Over the electronics of a restaurant delivery robot lies a cover that catches what spills from the trays. Datum: the floor under the drive axle's middle, x right, y ahead, z up, in mm.

- It stands on a plate, top z 241, with M4 nuts at x ±70, y −110 and −25. Its lower edge is at z 235.
- A column, x ±40, y 135 to 175, already stands there with a wide head on top. The cover must go on and off past it.
- A separate hatch closes the front from y 146. The column's own cover starts at z 505.6.
- The lowest tray's bracket, 86 wide, sits on the column's rear face from z 423 to 509 and reaches astern.
- It holds one litre, and keeps splashes out round the column.
- Any place takes 150 N from a hand.
- Hot soup and cleaners; 2,000 a year.

The head is wider than the column, so the cover cannot drop over it. I leave its front open: it slides round the column from astern, and the hatch closes it over a 4 mm lapped tongue.

It is moulded in ABS with a 3 mm wall and narrows upward, so it draws straight off the core. The basin's floor lies at z 262 and its rim just over 300 behind, which holds over 1.5 litres. Four screw wells go through that floor to the plate, and are to be plugged over the screw heads. Ten ribs, 1.2 mm thick at the tip, stand on the plate near the rim and carry a hand's push.

Round the bracket lies a pocket about 93 mm wide at its top. Its floor, at z 419, falls 3 degrees away from the column, so spills run back into the basin. At the top a 3 mm shelf closes the neck, with 0.3 mm round the column.

The model, in FreeCAD:

```python
"""Deck. It is open to the front, so that it goes on from astern, round the column."""

import math
import FreeCAD as App
import Part
from FreeCAD import Vector

WALL = 3
DECK = ((228, 215, -240, -30, 237, 5, 2.2), (270, 201, -227, -30, 233, 5, 2.2), (305, 187, -208, -28, 229, 4.7, 2.2),
        (318, 178, -172, -10, 227, 4.3, 2.2), (330, 170, -90, 18, 225, 3.9, 2.2), (350, 159, -2, 55, 222, 3.5, 2.2),
        (376, 146, 55, 88, 219, 3.4, 2.2), (415, 130, 95, 114, 217, 3.5, 2.2), (465, 110, 119, 132, 214, 3.4, 2.2),
        (505, 96, 127, 142, 213, 3.1, 2.2), (520, 92, 128, 144, 213, 3, 2.2))
BASIN = ((250, 100, -140, -40, 6, 3.8, 1.9), (264, 137, -168, -40, 24, 4, 1.9), (285, 165, -186, -40, 37, 4.1, 1.9),
         (320, 187, -201, -40, 47, 4.1, 1.9), (400, 205, -220, -40, 58, 4.1, 1.9))
SLIT_TOP = 235
DECK_TOP = 505
SEAM = 0.6
SPINE_SEAM_Y = 146
BASIN_RIM_R = 4
BASIN_FLOOR = 262
POCKET_HALF, POCKET_FLOOR, POCKET_R, POCKET_FALL = 47, 419, 16, 3  # round the lowest bracket; its floor drains away from the column
LAP = 4
NECK_GAP = 0.3
RIB_DRAFT = 0.5
DECK_RIBS = ((184, 76, 20), (198, -40, 0), (195, -140, -5), (152, -213, -65), (50, -223, -90))  # one side: inner end, way out
DECK_RIB_TIP, DECK_RIB_H = 1.2, 70
DRAFT, BOSS_WALL = 1, 2
SCREW_WELL = 10
DECK_SCREWS = [(x, y) for x in (-70, 70) for y in (-110, -25)]
PLATE = 3
UPPER_Z = 238
UPPER_TOP = UPPER_Z + PLATE
CLEAR = {2.5: 2.9, 3: 3.4, 4: 4.5, 5: 5.5, 6: 6.6, 8: 9}  # clearance holes, ISO 273
COLUMN_W, COLUMN_D, COLUMN_Y = 80, 40, 135
TRAY_TOPS = (525, 725, 925)
TRAY_H = 16
BRACKET_HALF = 43
BRACKET_H = 86
BRACKET_R = 12
BRACKET_DRAFT = 0.7


def tan(degrees):
    return math.tan(math.radians(degrees))


def space(x=(-400, 400), y=(-400, 400), z=(-100, 1300)):
    """A box between those planes, for trimming."""
    return Part.makeBox(x[1] - x[0], y[1] - y[0], z[1] - z[0], Vector(x[0], y[0], z[0]))


def ring(z, half, rear, mid, front, n_rear, n_front, count=14):
    """Points round a level section, from the nose: two superellipses that meet at y = mid."""
    right = []
    for reach, n, way in ((front - mid, n_front, -1), (rear - mid, n_rear, 1)):
        turns = [k * math.pi / 400 for k in range(201)][::way]
        radii = [(abs(math.cos(t)) ** n + math.sin(t) ** n) ** (-1 / n) for t in turns]
        fine = [Vector(half * r * math.cos(t), mid + reach * r * math.sin(t), z) for t, r in zip(turns, radii)]
        run = [0]
        for a, b in zip(fine, fine[1:]):
            run.append(run[-1] + (b - a).Length)
        i = 0
        for k in range(count):
            s = run[-1] * k / count
            while run[i + 1] <= s:
                i += 1
            right.append(fine[i] + (fine[i + 1] - fine[i]) * ((s - run[i]) / (run[i + 1] - run[i])))
    return [*right, Vector(0, rear, z), *(Vector(-p.x, p.y, z) for p in right[:0:-1])]


def hoop(points):
    curve = Part.BSplineCurve()
    curve.interpolate(Points=points, PeriodicFlag=True, Parameters=[float(k) for k in range(len(points) + 1)])
    return Part.Wire([curve.toShape()])


def even(rows, count):
    """Rows at even steps, on curves that pass through the given ones without overshoot."""
    steps = [math.hypot(b[0] - a[0], 0.6 * max(abs(v - u) for u, v in zip(a[1:3], b[1:3]))) for a, b in zip(rows, rows[1:])]
    rates = [[(v - u) / h for u, v in zip(a, b)] for a, b, h in zip(rows, rows[1:], steps)]
    slopes = [rates[0], *([2 * p * q / (p + q) if p * q > 0 else 0 for p, q in zip(a, b)] for a, b in zip(rates, rates[1:])), rates[-1]]
    out = []
    for i in range(count):
        s, k = i * sum(steps) / (count - 1), 0
        while k < len(steps) - 1 and s > steps[k]:
            s, k = s - steps[k], k + 1
        t, h = s / steps[k], steps[k]
        out.append([(1 + 2 * t) * (1 - t) ** 2 * a + t * (1 - t) ** 2 * h * p + t * t * (3 - 2 * t) * b + t * t * (t - 1) * h * q
                    for a, b, p, q in zip(rows[k], rows[k + 1], slopes[k], slopes[k + 1])])
    return out


def body(rows, wall=0):
    """A smooth solid through the rows, or the room inside a wall of that thickness. Its sections close at the nose."""
    count = {BASIN: 12, DECK: 28}[rows]
    grid = [ring(*row) for row in even(rows, count)]
    hoops = []
    for i, points in enumerate(grid):
        moved = []
        for k, p in enumerate(points):
            across = points[(k + 1) % len(points)] - points[k - 1]
            up = grid[min(i + 1, count - 1)][k] - grid[max(i - 1, 0)][k]
            inward = across.cross(up)
            inward.normalize()
            if i in (0, count - 1):  # the ends stay level
                inward = Vector(inward.x, inward.y, 0) * (1 / (1 - inward.z ** 2))
            moved.append(p + inward * wall)
        hoops.append(hoop(moved))
    return Part.makeLoft(hoops, True, False, False, 8)


def boss(d, length, draft=DRAFT):
    """A drafted post: d across at its tip on z = 0, growing toward +z."""
    return Part.makeCone(d / 2, d / 2 + length * tan(draft), length)


def well(bore, hole, length, floor=WALL):
    """The hollow of a sunk seat whose floor stands on z = 0."""
    shank = Part.makeCylinder(hole / 2, floor + 0.5, Vector(0, 0, -0.5))
    return shank.fuse(boss(bore, length).translated(Vector(0, 0, floor)))


def flared(x, y, height, draft):
    """A block that stands on z = 0, or hangs from it, and widens away from it."""
    sections = []
    for z, grow in ((0, 0), (height, abs(height) * tan(draft))):
        x0, x1, y0, y1 = x[0] - grow, x[1] + grow, y[0] - grow, y[1] + grow
        sections.append(Part.makePolygon([Vector(x0, y0, z), Vector(x1, y0, z), Vector(x1, y1, z), Vector(x0, y1, z), Vector(x0, y0, z)]))
    return Part.makeLoft(sections, True, True)


def shield(half, floor, top, radius, taper):
    """A front view with round lower corners that widens upward, on the column's face."""
    low = half - (top - floor) * tan(taper)
    reach = radius * tan((90 - taper) / 2)  # from the sharp corner to the ends of its arc
    lean = math.radians(taper)
    corners = []
    for s in (-1, 1):
        side = Vector(s * (low + reach * math.sin(lean)), COLUMN_Y, floor + reach * math.cos(lean))
        foot = Vector(s * (low - reach), COLUMN_Y, floor)
        centre = foot + Vector(0, 0, radius)
        out = Vector(s * low, COLUMN_Y, floor) - centre
        out.normalize()
        corners.append((side, centre + out * radius, foot))
    (side_l, mid_l, foot_l), (side_r, mid_r, foot_r) = corners
    top_l, top_r = Vector(-half, COLUMN_Y, top), Vector(half, COLUMN_Y, top)
    outline = [Part.LineSegment(top_l, side_l), Part.Arc(side_l, mid_l, foot_l), Part.LineSegment(foot_l, foot_r),
               Part.Arc(foot_r, mid_r, side_r), Part.LineSegment(side_r, top_r), Part.LineSegment(top_r, top_l)]
    return Part.Face(Part.Wire([e.toShape() for e in outline]))


def basin(wall):
    """The basin's hollow, grown by a wall."""
    return body(BASIN, -wall).common(space(z=(BASIN_FLOOR - wall, 500)))


def pocket(wall):
    """The recess for the lowest bracket, grown by a wall. Its back wall lies against the column."""
    way = Vector(0, -1, -tan(POCKET_FALL))
    way.normalize()
    hollow = shield(POCKET_HALF + wall, POCKET_FLOOR - wall, DECK_TOP + 20, POCKET_R + wall, 1.5).extrude(way * 70)
    back = COLUMN_Y - NECK_GAP - WALL + wall  # at the deck's top
    low, high = DECK_TOP - 200, DECK_TOP + 100
    front = Part.Face(Part.makePolygon([
        Vector(-100, 0, low), Vector(-100, back + (low - DECK_TOP) * tan(BRACKET_DRAFT), low),
        Vector(-100, back + (high - DECK_TOP) * tan(BRACKET_DRAFT), high), Vector(-100, 0, high), Vector(-100, 0, low)]))
    return hollow.common(front.extrude(Vector(200, 0, 0)))


def bracket_z(tray_top):
    """The top of a tray's bracket."""
    return tray_top - TRAY_H


def bracket_window(tray_top):
    """The way through the skin for a bracket, one seam wide all round."""
    z = bracket_z(tray_top)
    outline = shield(BRACKET_HALF + SEAM, z - BRACKET_H - SEAM, z + SEAM, BRACKET_R, BRACKET_DRAFT)
    return outline.extrude(Vector(0, -15, 0))


def deck_room(wall):
    return body(DECK, wall).cut(basin(wall)).cut(pocket(wall))


edge = SPINE_SEAM_Y - SEAM / 2
# under the hatch; the outer half of the wall ends at the seam
tongue = space(y=(edge, 400)).cut(body(DECK, WALL / 2))

room = deck_room(WALL)
room = room.common(space(z=(0, DECK_TOP - WALL)))  # a shelf closes the neck
for x, y in DECK_SCREWS:
    room = room.cut(boss(SCREW_WELL + 2 * BOSS_WALL, 20).translated(Vector(x, y, UPPER_TOP)))
# the rim stands on the upper plate by these ribs
for s in (-1, 1):
    for x, y, turn in DECK_RIBS:
        rib = flared((0, 30), (-DECK_RIB_TIP / 2, DECK_RIB_TIP / 2), DECK_RIB_H, RIB_DRAFT)
        rib = rib.rotated(Vector(0, 0, 0), Vector(0, 0, 1), 90 + s * (turn - 90))
        room = room.cut(rib.translated(Vector(s * x, y, UPPER_TOP)))

deck = body(DECK).common(space(z=(SLIT_TOP, DECK_TOP)))
deck = deck.cut(basin(0))
rim = [e for e in deck.Edges if e.Length > 300 and 290 < e.CenterOfMass.z < 400]
deck = deck.makeFillet(BASIN_RIM_R, rim)
deck = deck.cut(pocket(0))
deck = deck.cut(room)
deck = deck.cut(space(y=(edge + LAP, 400)))
deck = deck.cut(tongue)
deck = deck.cut(bracket_window(TRAY_TOPS[0]))
# the column's notch
notch = flared((-COLUMN_W / 2 - NECK_GAP, COLUMN_W / 2 + NECK_GAP), (COLUMN_Y - NECK_GAP, COLUMN_Y + COLUMN_D + NECK_GAP), -WALL, 10)
deck = deck.cut(notch.translated(Vector(0, 0, DECK_TOP)))
for x, y in DECK_SCREWS:
    deck = deck.cut(well(SCREW_WELL, CLEAR[4], 20).translated(Vector(x, y, UPPER_TOP)))

result = deck
Part.show(result)
```
